Inside a robot's wrist, a small shaft takes power from a belt pulley to a mitre gear. Distances are from the point where the gears' axes cross.

- Gear: 6 mm bore, from 6 to 20; two M3 set screws at 15, 90° apart. Its back must lie at 20.
- A shim, 5 × 7 mm and 0.1 to 0.3 thick, lies between the gear end and the first bearing.
- Bearings: 5 × 13 × 4, at 20.2 to 24.2 and at 37 to 41. Retaining compound fixes the shaft in both inner rings.
- Pulley: 5 mm bore, 8 mm of it gripping from 41 on; two M3 set screws at 44, 90° apart. The belt's middle runs at 50.
- 6,000 rpm, 0.29 N m peak in both directions, 50 N belt pull.
- It runs in grease at the gear end. 1,500 a year.

The bores settle the diameters: 6 mm in the gear, 5 mm in the bearings and pulley. The step between them falls at 20, level with the gear's back, and bears on the shim; the shim so sets the mesh.

The 5 mm part is the weak one. The belt pulls 50 N at 11 mm from the middle of the outer bearing, which gives 550 N mm and 45 MPa, reversed at every turn. Torque adds 12 MPa, and the gear's peak load bends the other end about as much. 42CrMo4 stands this for life.

The shaft is turned, then ground on both seats: 5.99 mm for the gear and 4.98 for the bearings, where the 0.02 mm of play is filled by the retaining compound. It runs from 7 to 53, so it ends 1 mm inside the gear's front.

A sharp inner corner at the step can't be ground. The wheel would leave a radius of 0.1 to 0.2 mm there, and the shim, with less than 0.1 mm of room round the shaft, would ride on it. So the 5 mm part has an undercut from 20 to 21, 0.1 mm deep. It is turned before grinding, with a tool radius of 0.1 mm, which ends level with the seat and clears the shim. That leaves 4.78 mm and raises the stress there to about 51 MPa in bending and 14 MPa in torsion, which the steel stands too. The first bearing keeps 3.2 mm of its 4 mm seat.

Each end has a flat 0.5 mm deep for one set screw. The gear's flat stops at 17.5, short of the step. The pulley's starts at 41.5, outside the bearing.

The part in build123d (millimetres):

```python
"""Cross shaft. Carries the driving mitre gear and its pulley."""

from collections import namedtuple
from build123d import *

TIGHT = 0.01
SLIDING = 0.02
FLAT = 0.5
Motor = namedtuple("Motor", "watts square body length pilot circle screw shaft shaft_h brake")
MOTOR_30 = Motor(30, 28, 40, 54, 20, 30, 3, 5, 20, False)
MITRE_BACK = 20
MITRE_BORE = 6
STUB_Z = 7
STUB_FLAT = 10.5
CROSS_SHAFT_END = 53
CROSS_SHAFT_FLAT = 11.5
CROSS_JOURNAL = 5 - SLIDING
UNDERCUT, UNDERCUT_W = 0.1, 1  # the grinding wheel runs out in it, so that the shim seats on the step; tool radius 0.1
STUB = MITRE_BORE - TIGHT


def turned(*profile):
    """A profile of points (radius, z) revolved about z."""
    with BuildPart() as part:
        with BuildSketch(Plane.XZ):
            with BuildLine():
                Polyline(*profile, close=True)
            make_face()
        revolve(axis=Axis.Z)
    return part.part


def block(xs, ys, zs, radius=0.0, along=None):
    """A box between two values on each axis, with its edges rounded: all, or those along one axis."""
    (x0, x1), (y0, y1), (z0, z1) = sorted(xs), sorted(ys), sorted(zs)
    box = Solid.make_box(x1 - x0, y1 - y0, z1 - z0, Plane((x0, y0, z0)))
    return box.fillet(radius, box.edges().filter_by(along) if along else box.edges()) if radius else box


def cut(*shapes):
    add(list(shapes), mode=Mode.SUBTRACT)


def flat_on(shaft, start, end):
    return block((shaft / 2 - FLAT, shaft), (-shaft, shaft), (start, end))


def stub_end(stock):
    """The chamfered end of a mitre gear's seat."""
    r = STUB / 2 + stock
    return (0, STUB_Z), (r - 0.3 - stock, STUB_Z), (r, STUB_Z + 0.3 + stock)


def cross_shaft_blank(stock=0.0):
    r, end = CROSS_JOURNAL / 2 + stock, CROSS_SHAFT_END
    neck, start = CROSS_JOURNAL / 2 - UNDERCUT, MITRE_BACK + UNDERCUT_W
    return turned(*stub_end(stock), (STUB / 2 + stock, MITRE_BACK), (neck, MITRE_BACK), (neck, start), (r, start),
                  (r, end - 0.3 - stock), (r - 0.3 - stock, end), (0, end))


with BuildPart() as part:
    add(cross_shaft_blank())
    cut(flat_on(MITRE_BORE, 0, STUB_Z + STUB_FLAT), flat_on(MOTOR_30.shaft, CROSS_SHAFT_END - CROSS_SHAFT_FLAT, CROSS_SHAFT_END + 1))

result = part.part
```
